Please design the upper head of a toy lizard: black, scaly and heavy-browed. We need 100,000 a year, for dry indoor use with falls from tables.

Datum: floor under the snout; y runs back, z up, x sideways.

- The jaw meets it on a plane that falls from z 17 at y 0 to z 11 at y 66; ahead of y 36 the jaw drops away from this plane, by 0.9 mm at y 0. Two 2.2 mm tapping screws come up through the jaw on the centreline, at y 12.6 (joint z 20) and y 46.4 (joint z 29).
- The trunk's front edge stands at y 66, leaning forward 2 degrees.
- A 22 mm wide and 1 mm thick circuit board, underside at z 30.5, enters from the trunk as far as y 50, with thin leads above it. Below it, two posts about 3 mm across at x ±8, y 64 carry it, and a 1.8 mm keel on the centreline, up to z 18, enters as far as y 51.
- The castor's pivot ends in a point at y 29.5, z 32.6, and pushes up with at most the toy's 2.2 N, more in a fall.
- Two eyes, 11.6 mm across with 31 degree conical backs, sit at x ±18.2, y 31.6, z 29.8, facing (±0.87, -0.27, 0.42).

The head is a visible shell with many small details, so it is moulded in black ABS with 1.5 mm walls, open at the mouth. It leaves the mould upward. The eyes face mostly sideways, so side cores form each eyelid and its conical seat.

Two 4.8 mm bosses hang from the roof to the joint heights, with 1.8 mm pilots for the jaw's screws. A third stud, 2.6 mm across at its end, stops at z 32.6. The castor's point bears there, so the load goes straight into the roof.

The rear wall has an opening 30 mm wide at its foot that ends at z 36.5. The 22 mm board passes through it, with 5 mm above the board's top for the leads.

Brows, cheek spikes, ear hollows and a pit in the nape give the look. Solid brows would be about 4.5 mm thick, the cheek spikes' walls would reach nearly 4 mm round a smaller hollow, and solid small spikes before them would be about as thick, so all would sink and slow the moulding. The brows and cheek spikes are therefore cored out from inside, and the small spikes from below, to walls of about 1.5 mm. About 2.5 mm stays along the cheek spikes' ridges and in the brows over the eyes, where a wider hollow would leave the eyes' seats a knife edge; a slight sink may show there. At the mouth the cheek spikes' hollows reach out to x 34.3, so the jaw's designer is asked to carry the land that closes each of them 2 mm farther out, to x 34.8, with 0.5 mm to spare all round. Scales cover the crown but stay off the eyelids, and they fade on steep flanks, where they would catch in the mould.

The model, in build123d:

```python
"""Head."""

import math
import random
from bisect import bisect
from functools import cache
from itertools import accumulate, pairwise
from build123d import *

ADD, CUT = Mode.ADD, Mode.SUBTRACT
SIDES = (1, -1)  # left, right
WALL = 1.5
DRAFT = 0.6
SKIN_LEAN = 0.08  # the skin's slope at its rim
PILOT_D = 1.75
BOSS_D = 4.8
RIM_Z, NECK_Y, NECK_RAKE = 7, 66, 0.035
HEAD = [(10, 15.6, 27.5, 2.2), (18, 19.5, 33, 2.2), (30, 24, 39.5, 2.3), (44, 27.7, 44, 2.3), (55, 28.8, 46, 2.25), (61, 28, 46, 2.2), (68, 25, 44.5, 2.2)]
SNOUT = 9.5
MOUTH_FRONT = 17
MOUTH_REAR = 11
BROW = [(10, 19, 20, 2.2, 27.5, 33, 2.8), (12.5, 28, 14, 2.9, 30, 38.5, 2.8), (14.5, 37, 12, 3, 32, 41, 2.8),
        (16.5, 46, 2, 2.9, 32.5, 41.8, 2.8), (15.3, 53, -20, 2.5, 34.5, 43.2, 2.8)]
BROW_ROOM = [(10, 19, 20, 0.7, 26, 31.2, 2.8), (12.2, 28, 14, 1.2, 29.5, 36.8, 2.8), (12.6, 31, 12, 0.9, 30.5, 37.9, 2.8),
             (14.4, 37, 12, 1.4, 31.5, 39.5, 2.8), (16.5, 46, 2, 1.4, 32, 40.3, 2.8), (15.3, 53, -20, 1, 34, 41.7, 2.8)]  # the hollow in a brow, narrow where it passes the eye's seat
CHEEK, CHEEK_TOP = [(24, 45), (38, 60.4), (38, 62), (24, 65.4)], (17.5, 60.5, 38.5)  # the great spike behind the jaw
WART = (29.6, 48)  # the small spike before it
EYE_AT = (18.2, 31.6, 29.8)
EYE_LOOKS = (0.87, -0.27, 0.42)
EYE_D = 11.6
LID_D = (14.4, 16.4)
EYE_CONE = 31
LAMP_DEEP = 5.2
PORE_Y, PORE_D, EAR_AT = 60.5, 2.6, (28.9, 46.5, 18.5)  # the pit in the nape, and the ear's hollow
HEAD_SCREWS = [(12.6, 20, 7), (46.4, 29, 12.5)]  # y, z of the joint, depth of the pilot
BOARD_Z = 30.5
CASTOR_Y = 29.5
KINGPIN_Z, KINGPIN_L, KINGPIN_HEAD = 13.4, 18, 1.2
HEAD_SCALE = 3.5
SCALE_RISE = 0.12
TOE_SCALE = 2.6
SCUTE_STEP = 1.9
SCUTE = [1.5 - 0.7j, 1.5 + 0.7j, 0.75j, -1.5 + 0.7j, -1.5 - 0.7j, -0.75j]  # each brow carries one row of these plates
SCALE_LIMIT = 0.17  # on flanks steeper than this the scales fade out, so that the shells leave their moulds


def both(x, y):
    return [(s * x, y) for s in SIDES]


def posts(places, d, z0, z1, mode=ADD, draft=DRAFT, on=Plane.XY):
    """Round bosses or cored holes, d across at z0, that narrow toward z1."""
    for x, y in places:
        plane = Plane(on.from_local_coords((x, y, z0)), on.x_dir, on.z_dir * (z1 - z0))
        high, lean = abs(z1 - z0), math.tan(math.radians(draft))
        add(Solid.make_cone(d / 2, d / 2 - high * lean, high, plane) if draft else Solid.make_cylinder(d / 2, high, plane), mode=mode)


def pilots(places, mouth, end, on=Plane.XY):
    """Cored holes for tapping screws."""
    posts(places, PILOT_D + 0.05, mouth, end, CUT, DRAFT, on)


def block(xs, ys, z0, z1, mode=ADD, draft=DRAFT, r=0, on=Plane.XY):
    """A rib, pad or pocket that has its full size at z0 and narrows toward z1; r rounds its corners."""
    with BuildSketch(on.offset(z0)) as plan:
        with Locations((sum(xs) / 2, sum(ys) / 2)):
            size = abs(xs[1] - xs[0]), abs(ys[1] - ys[0])
            RectangleRounded(*size, r) if r else Rectangle(*size)
    extrude(plan.sketch, amount=z1 - z0, taper=draft, mode=mode)


def about(middle, size):
    return middle - size / 2, middle + size / 2


def even(rows, count):
    """Rows at even steps, on curves that pass through the given ones and never overshoot them."""
    steps = [math.hypot(b[0] - a[0], b[1] - a[1], b[3] - a[3], b[5] - a[5]) for a, b in pairwise(rows)]
    rates = [[(v - u) / h for u, v in zip(a, b)] for (a, b), h in zip(pairwise(rows), steps)]
    slopes = [rates[0], *([2 * p * q / (p + q) if p * q > 0 else 0 for p, q in zip(a, b)] for a, b in pairwise(rates)), rates[-1]]
    run, out = [0, *accumulate(steps)], []
    for i in range(count):
        s = i * run[-1] / (count - 1)
        k = min(bisect(run, s), len(steps)) - 1
        t, h = (s - run[k]) / steps[k], steps[k]
        out.append([(1 + 2 * t) * (1 - t) ** 2 * a + t * (1 - t) ** 2 * h * p + t * t * (3 - 2 * t) * b + t * t * (t - 1) * h * q
                    for a, b, p, q in zip(rows[k], rows[k + 1], slopes[k], slopes[k + 1])])
    return out


def ahead(heading):
    """The level direction so many degrees from +Y toward +X."""
    return Vector(math.sin(math.radians(heading)), math.cos(math.radians(heading)))


def arch(x, y, heading, half, base, top, full):
    """An upright section on a flat base. full: 2 is an ellipse, 3 is fuller; both sides lean in, for draft."""
    high, lean = top - base, min(SKIN_LEAN * abs(top - base), half / 3)
    turns = [(math.cos(k * math.pi / 100), round(math.sin(k * math.pi / 100), 9) ** (2 / full)) for k in range(101)]
    fine = [complex((half - lean * rise) * math.copysign(abs(c) ** (2 / full), c), high * rise) for c, rise in turns]
    run = [0, *accumulate(abs(b - a) for a, b in pairwise(fine))]
    spots = [(bisect(run, run[-1] * k / 12) - 1, run[-1] * k / 12) for k in range(1, 12)]
    points = [fine[0], *(fine[i] + (fine[i + 1] - fine[i]) * (s - run[i]) / (run[i + 1] - run[i]) for i, s in spots), fine[-1]]
    points = [Vector(p.real, p.imag) for p in points]
    ways = [Vector(-lean, way * high).normalized() * (run[-1] / 12) for way in (1, -1)]
    outline = Wire([Edge.make_spline(points, ways, parameters=list(range(13)), scale=False), Edge.make_line(points[-1], points[0])])
    return Plane((x, y, base), x_dir=ahead(heading + 90), z_dir=-ahead(heading)) * outline


def dome(row, depth):
    """Rows that round off an end, so far beyond it."""
    x, y, heading, half, base, top, full = row
    places = [(f, Vector(x, y) + ahead(heading) * depth * (1 - f ** 1.8) ** 0.6) for f in (0.9, 0.78, 0.62, 0.45, 0.25)]
    return [(p.X, p.Y, heading, half * f, base, base + (top - base) * f, full) for f, p in places]


def sculpt(rows, wall=0, front=0, rear=0, count=14):
    """A smooth body through rows (x, y, heading, half width, base, top, fullness), with domes of the depths front and rear.
    With wall: the room inside it, which runs out through the base and through an end that has no dome."""
    if wall:
        inner = []
        for k, (x, y, heading, half, base, top, full) in enumerate(rows):
            a, b = rows[max(k - 1, 0)], rows[min(k + 1, len(rows) - 1)]
            step, way = math.dist(a[:2], b[:2]), math.copysign(1, top - base)
            p = Vector(x, y) + ahead(heading) * ((k == len(rows) - 1 and not rear) - (k == 0 and not front))
            inner.append((p.X, p.Y, heading, half - wall * math.hypot(1, (b[3] - a[3]) / step), base - way / 2,
                          top - way * wall * math.hypot(1, (b[5] - a[5]) / step), full))
        rows = inner
    rows = [*(dome(rows[0], wall - front)[::-1] if front else []), *rows, *(dome(rows[-1], rear - wall) if rear else [])]
    return Solid.make_loft([arch(*row) for row in even(rows, count)])


def spine(rows, base):
    """Rows (y, half width, top, fullness) of a body that lies along Y; base is a height, or gives one for each y."""
    return [(0, y, 0, half, base(y) if callable(base) else base, top, full) for y, half, top, full in rows]


def under(rim, plane=Plane.YZ):
    """All that lies below a rim, which is given as a side view."""
    (first, start), (last, end) = rim[0], rim[-1]
    outline = Wire.make_polygon([(u, v, -300) for u, v in [(first - 120, start), *rim, (last + 120, end), (last + 120, -60), (first - 120, -60)]])
    return plane * Solid.extrude(Face(outline), (0, 0, 600))


def pyramid(base, apex):
    return Solid(Shell([Face(Wire.make_polygon(side)) for side in [base, *((a, b, apex) for a, b in pairwise([*base, base[0]]))]]))


def trimmed(corners, way, limit):
    """What is left of a polygon short of a straight fence; its points are complex numbers."""
    left = []
    for a, b in pairwise([*corners, corners[0]]):
        s, t = (a / way).real - limit, (b / way).real - limit
        if s <= 0:
            left.append(a)
        if s * t < 0:
            left.append(a + (b - a) * s / (s - t))
    return left


def scales(face, pitch, keep=lambda p: True, row=False):
    """Raised scales that pack a face, as (a point of the face, their outlines, their faces). pitch gives their size at a point; row: only along its crest.
    On steep flanks they get lower, so that each leaves the mould."""
    surface, dice = face.geom_adaptor(), random.Random(1)
    u0, u1, v0, v1 = surface.Bounds()
    spot = lambda u, v: Vector(surface.Value(u, v))
    border = [tuple(edge @ (k / n)) for edge in face.edges() for n in [math.ceil(edge.length)] for k in range(n + 1)]
    seeds = []
    tries = [(dice.uniform(u0, u1), dice.uniform(v0, v1)) for _ in range(int(25 * face.area / pitch(face.center()) ** 2))]
    for u, v in [((u0 + u1) / 2, v0 + (v1 - v0) * k / 400) for k in range(401)] if row else tries:
        p = spot(u, v)
        at, size = tuple(p), pitch(p)
        if all(math.dist(at, s[0]) > (SCUTE_STEP if row else 0.78 * size) for s in seeds) and all(math.dist(at, b) > 0.4 * size for b in border):
            seeds.append((at, u, v))
    outlines, faces, inside = [], [], None
    for at, u, v in seeds:
        p = Vector(at)
        du, dv, size = (spot(u + 1e-4, v) - p) * 1e4, (spot(u, v + 1e-4) - p) * 1e4, pitch(p)
        normal = du.cross(dv).normalized() * math.copysign(1, du.cross(dv).Z)
        if normal.Z < SCALE_LIMIT or not keep(p) or not face.is_inside(p, 0.01):
            continue
        frame, inside = Plane(p, du, normal), inside or p
        across, along = frame.x_dir, frame.y_dir
        flat = lambda q: complex(q.dot(across), q.dot(along))
        cell = SCUTE if row else [0.66 * size * complex(math.cos(k * math.pi / 3), math.sin(k * math.pi / 3)) for k in range(6)]
        fences = [(s[0], 0.5, 0.14) for s in seeds if 0 < math.dist(at, s[0]) < 2 * size] + [(b, 1, 0.35) for b in border if math.dist(at, b) < size]
        for other, share, gap in fences:  # each scale ends half way to its neighbours
            way = flat(Vector(other) - p)
            cell = trimmed(cell, way / abs(way), abs(way) * share - gap)
        while len(cell) > 4 and (short := min((abs(cell[k] - cell[k - 1]), k) for k in range(len(cell))))[0] < 0.27 * size:
            cell.pop(short[1])

        def on_skin(c):
            a, b, e, f = u, v, flat(du), flat(dv)
            for _ in range(4):
                miss = c - flat(spot(a, b) - p)
                a, b = a + (miss / f).imag / (e / f).imag, b + (miss / e).imag / (f / e).imag
            return spot(a, b)

        corners, middle = [on_skin(c) for c in cell], sum(cell) / len(cell)
        middle += flat(Vector(0, 0, 1)) * 0.2 * size * (1 - normal.Z)
        sag = sum((corner - p).dot(normal) for corner in corners) / len(corners)
        for rise in (sag * (0.3 if row else 0.8) + SCALE_RISE * size * 0.85 ** k for k in range(9)):
            crown = [p + across * c.real + along * c.imag + normal * rise for c in (middle + (c - middle) * 0.72 for c in cell)]
            if all((corners[k] - corners[k - 1]).cross(crown[k - j] - corners[k - j]).normalized().Z > 0.06 for k in range(len(cell)) for j in (0, 1)):
                feet = [Edge.make_spline([corners[k - 1], on_skin((cell[k - 1] + cell[k]) / 2), corners[k]]) for k in range(len(cell))]
                if any((foot @ 0.5 - (foot @ 0 + foot @ 1) / 2).length > 0.3 for foot in feet):
                    break
                outlines.append(Wire(feet))
                faces += [Face(Wire.make_polygon(crown)), *(Face.make_surface_from_curves(foot, Edge.make_line(crown[k - 1], crown[k])) for k, foot in enumerate(feet))]
                break
    return inside, outlines, faces


def hide(solid, point):
    """The sculpted face that lies nearest to a point."""
    return min(solid.faces().filter_by(GeomType.BSPLINE), key=lambda face: face.distance_to(point))


def mouth(y):
    return MOUTH_FRONT + (MOUTH_REAR - MOUTH_FRONT) * y / NECK_Y


HEAD_ROWS = spine(HEAD, lambda y: mouth(y) - 1.4)
HEAD_RIM = [(-4, mouth(-4)), (NECK_Y + 30, mouth(NECK_Y + 30))]


def eye_plane(side):
    """The eye's seat; Z looks out."""
    looks = Vector(side * EYE_LOOKS[0], *EYE_LOOKS[1:]).normalized()
    return Plane((side * EYE_AT[0], *EYE_AT[1:]), Vector(0, 0, 1).cross(looks), looks)


def eye_disc(side, d, out):
    """A disc that lies like the eyelid's rim, so far out along X."""
    return Face(Wire.make_circle(d / 2, eye_plane(side).offset(0.8))).moved(Pos(side * out, 0, 0))


def eye_seat(side, mode, play=0.06):
    posts([(0, 0)], EYE_D + play - 2 * LAMP_DEEP * math.tan(math.radians(EYE_CONE)), -LAMP_DEEP, 2.2, mode, -EYE_CONE, eye_plane(side))


def behind_head(inset):
    """All behind the head's raked rear wall."""
    return Solid.make_box(120, 30, 80, Plane((-60, NECK_Y - inset + 0.2, RIM_Z - 6), (1, 0, 0), (0, -NECK_RAKE, 1)))


def neck_opening(mode):
    """The board passes here."""
    block(about(0, 30), about(NECK_Y - 1, 9), RIM_Z, BOARD_Z + 6, mode, draft=3)


@cache
def head_shell():
    with BuildPart() as room:
        add(sculpt(HEAD_ROWS, WALL, front=SNOUT, count=20))
        add([pyramid([(s * 23, 45.7, 8), (s * 36.8, 60.9, 8), (s * 23, 64.2, 8)], (s * 18.8, 59.9, 32.5)) for s in SIDES])  # the cheek spikes' hollows
        hollow = sculpt(BROW_ROOM, front=2.5, rear=2, count=20)
        add([hollow, hollow.mirror(Plane.YZ)])
        add(behind_head(WALL), mode=CUT)
        for y, z, _ in HEAD_SCREWS:
            posts([(0, y)], BOSS_D, z, 50, CUT, -DRAFT)
        posts([(0, CASTOR_Y)], 2.6, KINGPIN_Z + KINGPIN_L + KINGPIN_HEAD, 50, CUT, -DRAFT)  # the castor turns on the point of its kingpin under this stud
    with BuildPart() as head:
        add(sculpt(HEAD_ROWS, front=SNOUT, count=20))
        brow = sculpt(BROW, front=4, rear=3.5, count=14)
        add([brow, brow.mirror(Plane.YZ)])
        for side in SIDES:
            add(pyramid([(side * x, y, 9) for x, y in CHEEK], (side * CHEEK_TOP[0], *CHEEK_TOP[1:])))
            add(Solid.make_cone(3.6, 1, 4.5, Plane((side * WART[0], WART[1], mouth(WART[1]) - 0.5))))
            loft([eye_disc(side, LID_D[0], 0), eye_disc(side, LID_D[1], -6)])  # eyelid
        add([under(HEAD_RIM), behind_head(0)], mode=CUT)
        add(room.part, mode=CUT)
        neck_opening(CUT)
        for side in SIDES:
            eye_seat(side, CUT)
        posts([(0, PORE_Y)], PORE_D, HEAD[5][2] - 0.5, 50, CUT, -10)
        posts(both(EAR_AT[0] + 1.4, EAR_AT[1]), 7, EAR_AT[2], EAR_AT[2] + 10, CUT, -2)
        posts(both(*WART), 3.7, mouth(WART[1]) - 0.5, mouth(WART[1]) + 4 - WALL, CUT, 30)  # the small spikes are hollow from below
        for y, z, deep in HEAD_SCREWS:
            pilots([(0, y)], z, z + deep)
    return head.part


@cache
def head_skin():
    off_eyes = lambda p: math.dist((abs(p.X), p.Y, p.Z), EYE_AT) > EYE_D / 2 + 5
    x, y, *_, top, _ = BROW[2]
    brows = [scales(hide(head_shell(), (side * x, y, top + 1)), lambda p: TOE_SCALE, row=True) for side in SIDES]
    return [scales(hide(head_shell(), (0, 45, 50)), lambda p: HEAD_SCALE * min(0.75 + p.Y / 120, 1), off_eyes), *brows]


solid = head_shell()
skins = head_skin()

plain, textured = solid.faces(), []
for inside, outlines, faces in (skin for skin in skins if skin[1]):
    host = hide(solid, inside)
    plain.remove(host)
    textured += [host.make_holes(outlines), *faces]

result = Part([Solid(Shell([*plain, *textured]))])
```
